In a vacuum oven a 3 mm temperature probe sticks forward from the back wall and must touch the underside of the bottom shelf, or it reads the wrong temperature. The shelf is 1.9 mm aluminium, slides in from the front and comes out for cleaning, so contact has to make itself each time. Measured from the shelf's rear edge, the probe's round tip ends 62 mm in. The shelf has holes for two 3 mm rivets at 36 and 64 mm, 42 mm to one side of the probe. There are 22 mm between shelf and chamber floor. It runs at 220 °C in vacuum, where nothing may outgas. 600 are wanted yearly.

The probe stays still while the shelf moves, so the part rides on the shelf and has to find the probe by itself. A leaf spring does both jobs without a tool.

It is 0.61 mm 304, laser-cut and folded, then tumbled and passivated; no plating is needed. From the riveted flange the leaf cranks down to a 16 mm wide pad, 2.5 mm below the shelf. The 3 mm probe must push it 0.5 mm further. With a leaf 44 mm long and about 39 mm from rivet head to probe, that gives 3 x 193,000 x 0.83 x 0.5/39.4³, or 4 N. The stress is near 60 MPa, so it keeps its spring when hot.

At the rear edge an 8 mm flare slopes down at 30 degrees. It opens the mouth to 6.5 mm, which gathers a tip that hangs a few millimetres low.

CAD program (CadQuery, mm):

```python
"""Probe clip. A cranked leaf under the bottom shelf, which presses the probe against it; its flared rear edge gathers the probe's tip.

y points up from the shelf's underside (y = 0), and z to the rear; z = 0 lies 50 mm in from the shelf's rear edge, midway between the rivets.
The probe lies along x = 0.
"""

import math

import cadquery as cq

UP = (0, 0, 1)
PROBE_D = 3
CLIP_L = 44
CLIP_T = 0.61
CLIP_RIVET_Y = -42
CLIP_RIVET_SPAN = 28
CLIP_PRELOAD = 0.5
CLIP_PAD, CLIP_CRANK, CLIP_FLARE = 16, 5, (8, 30)  # the lead-in's length and angle


def folded(points, t, radius=None):
    """Section of a bent sheet that lies to the left of the line through points."""
    line = [cq.Vector(*p) for p in points]
    lefts = [cq.Vector(*UP).cross(b - a).normalized() for a, b in zip(line, line[1:])]
    other = [p + (a + b) * (t / (1 + a.dot(b))) for p, a, b in zip(line, lefts[:1] + lefts, lefts + lefts[-1:])]
    section = cq.Sketch().polygon([*line, *other[::-1], line[0]])
    for k in range(1, len(line) - 1):
        outer, inner = (line[k], other[k]) if lefts[k - 1].cross(lefts[k]).z > 0 else (other[k], line[k])
        for corner, r in ((inner, radius or t), (outer, (radius or t) + t)):
            section.reset().vertices(cq.selectors.NearestToPointSelector(corner.toTuple())).fillet(r)
    return section.reset()


low, half, (flare, angle) = CLIP_PRELOAD - PROBE_D, CLIP_PAD / 2, CLIP_FLARE
knee = (low, CLIP_L / 2 + 1)
tip = (knee[0] - flare * math.sin(math.radians(angle)), knee[1] + flare * math.cos(math.radians(angle)))

leaf = (
    cq.Workplane("XY")
    .placeSketch(folded([(half, low), (-half, low), (-half - CLIP_CRANK, 0), (CLIP_RIVET_Y - 7, 0)], CLIP_T))
    .extrude(CLIP_L / 2, both=True)
)
lead_in = (
    cq.Workplane("YZ")
    .placeSketch(folded([(low, CLIP_L / 2), knee, tip], CLIP_T))
    .extrude(half - 1, both=True)
)

result = (
    leaf.union(lead_in)
    .copyWorkplane(cq.Workplane("ZX", origin=(CLIP_RIVET_Y, 0, 0)))
    .rarray(CLIP_RIVET_SPAN, 1, 2, 1)
    .hole(2 * 1.55)
)
```
